- Draws a spring-loaded lock out of a trailer coupling when the driver pulls a handle.
- Datum: pivot axis and the face of the boss that it hangs under; y forward, depths below that face.
- Pivot: a 15.875 mm shoulder. Between boss and the cover plate below there is 10.65 mm; the cover ends 228 mm ahead of the pivot.
- The lock is driven 155 mm ahead of the pivot, through two round cheeks, 36 mm across and with 40.5 mm between them, that stand to the same depth. It needs 49 mm of stroke and resists with 474 N at the end.
- The hand may pull 400 N at most; friction can add two thirds to the spring's share.
- The handle's tip is a vertical 12 mm rod about 370 mm ahead of the pivot.
- A cast rib crosses the way from 270 to 292 mm ahead, down to 40 mm deep. Nothing may hang lower than 60 mm.
- The brake's smallest inside radius is 1.5 thicknesses.
- Splashed with water and salt; 4,000 a year.

With 375 mm between its holes, the bar has arms of 370 and 155 mm across the pull: 2.4:1. The spring then asks 198 N at the handle, about 330 N with the friction allowed for. The bar swings 9° to each side of straight ahead, which gives the 49 mm.

The section is 38 × 7.94 mm, on edge to the load. At the lock, 400 × 218 / (7.94 × 38²/6) = 46 MPa. The thickness leaves room to swing between boss and cover.

The rib is in the way, so the bar drops 42 mm between 260 and 313 mm from the pivot and passes about 4 mm under it. The bends have an inside radius of 16 mm, twice the thickness, and the holes lie well clear of them.

C45 is laser cut, bent, hardened to 30 HRC and zinc plated. The holes, 16.3 and 14 mm, are loose on purpose: dirt must not bind them.

CAD program (FreeCAD, mm):

```python
"""Lever bar. The pivot is on the z axis and x runs forward along the bar (the brief's y).
z points up from the bar's underside, which lies 9.8 mm below the boss's face."""

from math import radians, tan

import FreeCAD as App
import Part
from FreeCAD import Vector

LEVER_T = 7.94
LEVER_W = 38
LEVER_L = 375
HUMP, HUMP_DROP, HUMP_ANGLE, BEND_R = (260, 313), 42, 75, 16
PIVOT_HOLE, TIP_HOLE, LEVER_CORNER = 16.3, 14, 4

slope, z = HUMP_DROP / tan(radians(HUMP_ANGLE)), LEVER_T / 2
miter = z * tan(radians(HUMP_ANGLE / 2))

top = [
    (-LEVER_W / 2, LEVER_T),
    (HUMP[0] - slope + miter, LEVER_T),
    (HUMP[0] + miter, LEVER_T - HUMP_DROP),
    (HUMP[1] - miter, LEVER_T - HUMP_DROP),
    (HUMP[1] + slope - miter, LEVER_T),
    (LEVER_L + LEVER_W / 2, LEVER_T),
]
bottom = [
    (-LEVER_W / 2, 0),
    (HUMP[0] - slope - miter, 0),
    (HUMP[0] - miter, -HUMP_DROP),
    (HUMP[1] + miter, -HUMP_DROP),
    (HUMP[1] + slope + miter, 0),
    (LEVER_L + LEVER_W / 2, 0),
]


def edges_at(shape, midpoints):
    return [
        e for e in shape.Edges
        if any(e.CenterOfMass.distanceToPoint(p) < 0.001 for p in midpoints)
    ]


outline = [Vector(px, -LEVER_W / 2, pz) for px, pz in top + bottom[::-1]]
profile = Part.Face(Part.makePolygon(outline + outline[:1]))
lever = profile.extrude(Vector(0, LEVER_W, 0))

# bends: inside radius, then outside radius
inside = [Vector(px, 0, pz) for px, pz in (bottom[1], top[2], top[3], bottom[4])]
outside = [Vector(px, 0, pz) for px, pz in (top[1], bottom[2], bottom[3], top[4])]
lever = lever.makeFillet(BEND_R, edges_at(lever, inside))
lever = lever.makeFillet(BEND_R + LEVER_T, edges_at(lever, outside))

corners = [
    Vector(px, py, z)
    for px in (-LEVER_W / 2, LEVER_L + LEVER_W / 2)
    for py in (-LEVER_W / 2, LEVER_W / 2)
]
lever = lever.makeFillet(LEVER_CORNER, edges_at(lever, corners))

lever = lever.cut(Part.makeCylinder(PIVOT_HOLE / 2, LEVER_T + 2, Vector(0, 0, -1)))
lever = lever.cut(Part.makeCylinder(TIP_HOLE / 2, LEVER_T + 2, Vector(LEVER_L, 0, -1)))

result = lever
Part.show(result)
```
